On a pallet stacker, a sensor cable must follow the fork carriage. It loops over a pulley at the head of the lifting ram, beside the chain. The pulley turns freely on a fixed pin. Distances are in mm from the side face of the ram's yoke.

- Pin: 25 diameter, alloy steel; a circlip holds the pulley at 59.6.
- Cable: 6 diameter, in a plane at 43.8. Its two runs hang about 43 from the pin's axis.
- Provide a second track at 15.8 for a later cable.
- Smallest bend radius: 36 to the cable's inside.
- Two keeper pins, 8 diameter, lie 50 above the pin's axis and 24 to each side; the cable must not slip out between them and the rim.
- Cable pull: up to 15 N a run, at 58 mm/s.
- 150 a year; no regular greasing.

The pull is only 30 N in all and the pulley turns at about 13 rpm. A plain bore of 25.1 mm can run straight on the steel pin, with no bearing or bush.

The body is turned from aluminium bar. It weighs about 0.9 kg, against 2.5 kg in steel, and it rides on the ram. Its width of 59 mm leaves 0.6 mm of end play before the circlip.

The two grooves lie 28 mm apart, in the planes asked for. Each is 18 mm wide, so the cable can wander a little without rubbing, and has 4 mm radii at the floor. The floor diameter of 80 mm bends the cable at 40 mm, above its limit.

The rim is 96 mm across, which makes the grooves 8 mm deep, more than the cable's thickness. It passes about 3.5 mm below the keeper pins, a gap too small for a 6 mm cable.

The model, in build123d:

```python
"""Ram sheave. z runs along the pin, away from the yoke; z = 0 is the pulley's end face, 0.3 from the yoke's side face when the end play is shared equally."""

from build123d import *

SIDES = (1, -1)
SHEAVE_D = 96
SHEAVE_W = 59
SHEAVE_GROOVES = 14
PIN_D = 25
CUT = Mode.SUBTRACT


def outline(points, plane=Plane.XY):
    """A polygon; a third number rounds that corner."""
    with BuildSketch(plane) as sketch:
        Polygon(*[p[:2] for p in points], align=None)
        for u, v, *radius in points:
            if radius and radius[0]:
                fillet(vertices().sort_by_distance((u, v, 0))[0], radius[0])
    return sketch.sketch


def turned(profile, mode=Mode.ADD):
    """A revolve about z; the profile's points are diameter, z and perhaps a corner radius."""
    revolve(outline([(d / 2, *rest) for d, *rest in profile], Plane.XZ), Axis.Z, mode=mode)


bore = PIN_D + 0.1

with BuildPart() as part:
    turned([(bore + 1, 0), (SHEAVE_D - 2, 0), (SHEAVE_D, 1), (SHEAVE_D, SHEAVE_W - 1), (SHEAVE_D - 2, SHEAVE_W), (bore + 1, SHEAVE_W), (bore, SHEAVE_W - 0.5), (bore, 0.5)])
    for s in SIDES:
        mid = SHEAVE_W / 2 + s * SHEAVE_GROOVES
        turned([(SHEAVE_D + 2, mid - 9), (SHEAVE_D - 16, mid - 9, 4), (SHEAVE_D - 16, mid + 9, 4), (SHEAVE_D + 2, mid + 9)], CUT)

result = part.part
```
